Two steel posts, 22 mm in diameter and 422 mm apart between axes, carry the backrest of a folding chair and lean back at 60 degrees to the ground. Each has a 5.1 mm hole in its rear side, 22 mm below its end, for a 4.8 mm blind rivet. A person leaning back pushes with 350 N. The folded chair, 4.4 kg, is carried in one hand by this piece. Folded chairs lie flat on each other 46 mm apart, and the next chair's seat, 385 mm wide, reaches to 54 mm below the posts' ends and must pass. It lives outdoors in sun and frost, and 100,000 are needed each year.

The panel, both post sockets and a hand hole come from one injection mould, in light-stabilised impact polypropylene. The wall is 3.5 mm in the panel, 2.5 mm in the hand hole's collar and 2.3 to 3.3 mm in the sockets, where the lead-in cone thins the mouth's edge to 1.5 mm. The panel is dished backward between the posts to fit a back.

Each socket takes 72 mm of post. It is 22.5 mm wide at the post's end, where a ledge stops the post, and widens to 23.8 mm at the mouth so that its core can draw out. A short cone leads the post in. Push loads pass through the sockets; the rivet, in a boss on the socket's rear, only keeps the backrest from pulling off.

Between the sockets the lower edge is set about 22 mm above their mouths, so the next seat's nose can pass in a stack.

The hand hole is 90 × 26 mm, with a 3 mm round at the front and a collar behind, so the hand doesn't bear on a thin edge.

CAD program (FreeCAD, mm):

```python
"""Backrest: x runs up the posts from the sockets' mouths, 72 mm below the posts' ends, and z forward from the sockets' axes."""

import FreeCAD as App
import Part
from FreeCAD import Vector
from math import atan2, cos, radians, sin, sqrt, tan

LEG_Y = 211  # half the distance between the posts' axes
WALL, BACK_WALL, DRAFT = 2.5, 3.5, 1.5
RIB_DRAFT = 0.5
BACK_H, BACK_CROWN, BACK_CORNER = 212, 34, 128
LIP_AT = 23  # in a stack of folded chairs the lip passes the next seat's nose
RIM_R, SOCKET_R = 14.5, 14.2
BACK_ROWS = [  # x, then depths behind the posts: the face in the middle, the rim's edge in the middle and at the sides
    (-10, 59, 70, -8), (29, 51, 59.5, -3), (68, 42, 50, 10), (107, 32.5, 40, 13),
    (146, 23.5, 32, 9), (185, 16.5, 32.5, 7), (224, 13, 41, 8)]
SOCKET_BORE, SOCKET_DEPTH = 22.5, 72  # the bore at the post's end; its draft widens it toward the mouth
SOCKET_LEAD, SOCKET_LEAD_L = 0.8, 5  # a cone that leads the post in
SOCKET_LEDGE, SOCKET_SLANT = 2, 45  # the post ends on a ledge, and the socket slants from there into the rim
BACK_RIVET_AT, BOSS_D, BOSS_H = 50, 11, 16
GRIP_AT, GRIP_H, GRIP_DEPTH = 168, 26, 33  # a hand hole with a collar behind it
GRIP_W, GRIP_ROUND = 90, 3
BLIND_HOLE = 4.9
FAR = 600  # a length that runs through the whole chair

SOCKET_MOUTH = SOCKET_BORE + 2 * SOCKET_DEPTH * tan(radians(RIB_DRAFT))


def arc(start, middle, end):
    return Part.Arc(start, middle, end).toShape()


def with_mirrored(shape):
    """The shape together with its twin on the other side of the chair."""
    return shape.fuse(shape.mirror(Vector(0, 0, 0), Vector(0, 1, 0)))


def arched(rows, half):
    """All that lies under a face of arcs across the chair; rows: x, z in the middle, z at half to either side."""
    y, floor = half + 30, -150
    sections = []
    for x, middle, side in rows:
        radius = (half**2 + (side - middle) ** 2) / (2 * (side - middle))
        z = middle + radius - sqrt(radius**2 - y**2)
        left, right = Vector(x, -y, z), Vector(x, y, z)
        sections.append(Part.Wire([
            arc(left, Vector(x, 0, middle), right),
            Part.makePolygon([right, Vector(x, y, floor), Vector(x, -y, floor), left]),
        ]))
    return Part.makeLoft(sections, True, False, False, 8)


def back_outline(inset, z):
    """The backrest's drafted outline at height z, inset from its outer faces."""
    grow = -z * tan(radians(DRAFT)) - inset
    y = LEG_Y + RIM_R

    # the upper corners' rounds run from the sides at side_x to the crown's arc at (crown_x, crown_y)
    crown_r = (y**2 + BACK_CROWN**2) / (2 * BACK_CROWN)
    center_x = BACK_H - crown_r
    side_x = center_x + sqrt((crown_r - BACK_CORNER) ** 2 - (y - BACK_CORNER) ** 2)
    reach = (crown_r + grow) / (crown_r - BACK_CORNER)
    crown_x, crown_y = center_x + (side_x - center_x) * reach, (y - BACK_CORNER) * reach
    corner_r = BACK_CORNER + grow
    halfway = (atan2(y - BACK_CORNER, side_x - center_x) + radians(90)) / 2
    round_x, round_y = side_x + corner_r * cos(halfway), y - BACK_CORNER + corner_r * sin(halfway)

    # the lip's rounds run from its slanted ends at (slant_x, slant_y) to its straight middle at lip_y
    corner_y = LEG_Y - RIM_R - LIP_AT
    turn = atan2(LIP_AT + 1, LIP_AT - 1)
    lip_y = corner_y - 2 * LIP_AT * tan(turn / 2)
    lip_r = 2 * LIP_AT - grow
    lip_x = lip_r - LIP_AT
    slant_x, slant_y = lip_r * cos(turn) - LIP_AT, lip_y + lip_r * sin(turn)
    bend_x, bend_y = lip_r * cos(turn / 2) - LIP_AT, lip_y + lip_r * sin(turn / 2)
    foot_x = -1 - grow
    foot_y = slant_y + (slant_x - foot_x) / tan(turn)
    y += grow

    def at(px, py):
        return Vector(px, py, z)

    return Part.Wire([
        arc(at(crown_x, -crown_y), at(BACK_H + grow, 0), at(crown_x, crown_y)),
        arc(at(crown_x, crown_y), at(round_x, round_y), at(side_x, y)),
        Part.makePolygon([at(side_x, y), at(foot_x, y), at(foot_x, foot_y), at(slant_x, slant_y)]),
        arc(at(slant_x, slant_y), at(bend_x, bend_y), at(lip_x, lip_y)),
        Part.makePolygon([at(lip_x, lip_y), at(lip_x, -lip_y)]),
        arc(at(lip_x, -lip_y), at(bend_x, -bend_y), at(slant_x, -slant_y)),
        Part.makePolygon([at(slant_x, -slant_y), at(foot_x, -foot_y), at(foot_x, -y), at(side_x, -y)]),
        arc(at(side_x, -y), at(round_x, -round_y), at(crown_x, -crown_y)),
    ])


def back_body(inset):
    """The backrest as a solid, inset from its outer faces, running on behind the rim."""
    behind, rows = 80, []
    for x, depth, _, _ in BACK_ROWS:  # each arc of the dished face touches the round of both rims
        radius = (LEG_Y**2 + depth**2 - RIM_R**2) / (2 * (RIM_R + depth))
        rows.append((x, -depth - inset, radius - depth - sqrt((radius + inset) ** 2 - LEG_Y**2)))
    face = arched(rows, LEG_Y)

    outlines = [back_outline(inset, -behind), back_outline(inset, behind / 2)]
    body = Part.makeLoft(outlines, True, True).common(face)
    # the dished face's edges along the sides and the crown
    rim = [
        e for e in body.Edges
        if e.CenterOfMass.x > 2 * LIP_AT and min(v.Z for v in e.Vertexes) > -behind / 2
    ]
    return body.makeFillet(RIM_R - inset, rim)


def grip_plug(grow):
    """The hand hole, grown by a wall, from the collar's edge forward."""
    y = (GRIP_W - GRIP_H) / 2
    slots = []
    for z in (-GRIP_DEPTH, 0):
        r = GRIP_H / 2 + grow + (z + GRIP_DEPTH) * tan(radians(DRAFT))
        a, b = Vector(GRIP_AT + r, -y, z), Vector(GRIP_AT + r, y, z)
        c, d = Vector(GRIP_AT - r, y, z), Vector(GRIP_AT - r, -y, z)
        slots.append(Part.Wire([
            Part.makePolygon([a, b]),
            arc(b, Vector(GRIP_AT, y + r, z), c),
            Part.makePolygon([c, d]),
            arc(d, Vector(GRIP_AT, -y - r, z), a),
        ]))
    return Part.makeLoft(slots, True, True)


def back_outside():
    body = back_body(0).cut(grip_plug(0))
    front = next(f for f in body.Faces if len(f.Wires) > 1)
    rim = min(front.Wires, key=lambda w: w.Length)
    return body.makeFillet(GRIP_ROUND, rim.Edges)


def back_parting():
    """All that lies behind the rim's edge, which runs along the widest line of each socket."""
    behind = arched([(x, -middle, -side) for x, _, middle, side in BACK_ROWS], LEG_Y)
    return behind.cut(Part.makeBox(FAR, FAR, FAR, Vector(-FAR / 2, -FAR / 2, 0)))


def back_rear():
    """The room behind the panel, less the sockets, their rivet bosses and the hand hole's collar."""
    flared = SOCKET_R + RIM_R * tan(radians(DRAFT))
    slant = (
        Part.makeBox(FAR, FAR, FAR, Vector(-FAR / 2, -FAR / 2, 0))
        .rotated(Vector(0, 0, 0), Vector(0, 1, 0), 90 + SOCKET_SLANT)
        .translated(Vector(SOCKET_DEPTH + WALL, 0, -SOCKET_BORE / 2))
    )
    boss = Part.makeCone(
        BOSS_D / 2,
        BOSS_D / 2 + BOSS_H / 2 * tan(radians(DRAFT)),
        BOSS_H / 2,
        Vector(BACK_RIVET_AT, LEG_Y, -BOSS_H),
    )
    left, right = Vector(-1, LEG_Y - SOCKET_R, 0), Vector(-1, LEG_Y + SOCKET_R, 0)
    profile = Part.Wire([
        arc(left, Vector(-1, LEG_Y, -SOCKET_R), right),
        Part.makePolygon([
            right, Vector(-1, LEG_Y + flared, RIM_R), Vector(-1, LEG_Y - flared, RIM_R), left]),
    ])
    socket = Part.Face(profile).extrude(Vector(BACK_H / 2, 0, 0)).cut(slant).fuse(boss)
    return back_body(BACK_WALL).fuse(back_parting()).cut(with_mirrored(socket)).cut(grip_plug(WALL))


def socket_bores():
    ledge = SOCKET_LEDGE - SOCKET_BORE / 2
    tip = SOCKET_DEPTH + (RIM_R - ledge) * tan(radians(SOCKET_SLANT))
    beyond = Part.Face(Part.makePolygon([
        Vector(SOCKET_DEPTH, 0, -RIM_R),
        Vector(tip, 0, -RIM_R),
        Vector(tip, 0, RIM_R),
        Vector(SOCKET_DEPTH, 0, ledge),
        Vector(SOCKET_DEPTH, 0, -RIM_R),
    ])).extrude(Vector(0, FAR, 0))
    lead = Part.makeCone(
        SOCKET_MOUTH / 2 + SOCKET_LEAD,
        SOCKET_BORE / 2,
        SOCKET_LEAD_L,
        Vector(0, LEG_Y, 0),
        Vector(1, 0, 0),
    )
    bore = Part.makeCone(
        SOCKET_MOUTH / 2,
        SOCKET_MOUTH / 2 - tip * tan(radians(RIB_DRAFT)),
        tip,
        Vector(0, LEG_Y, 0),
        Vector(1, 0, 0),
    )
    return with_mirrored(bore.cut(beyond).fuse(lead))


rivet_holes = with_mirrored(
    Part.makeCylinder(BLIND_HOLE / 2, BOSS_H, Vector(BACK_RIVET_AT, LEG_Y, -BOSS_H))
)

back = (
    back_outside()
    .cut(back_rear())
    .common(Part.makeBox(FAR, FAR, FAR, Vector(0, -FAR / 2, -FAR / 2)))
    .cut(socket_bores())
    .cut(rivet_holes)
    .removeSplitter()
)

result = back
Part.show(result)
```
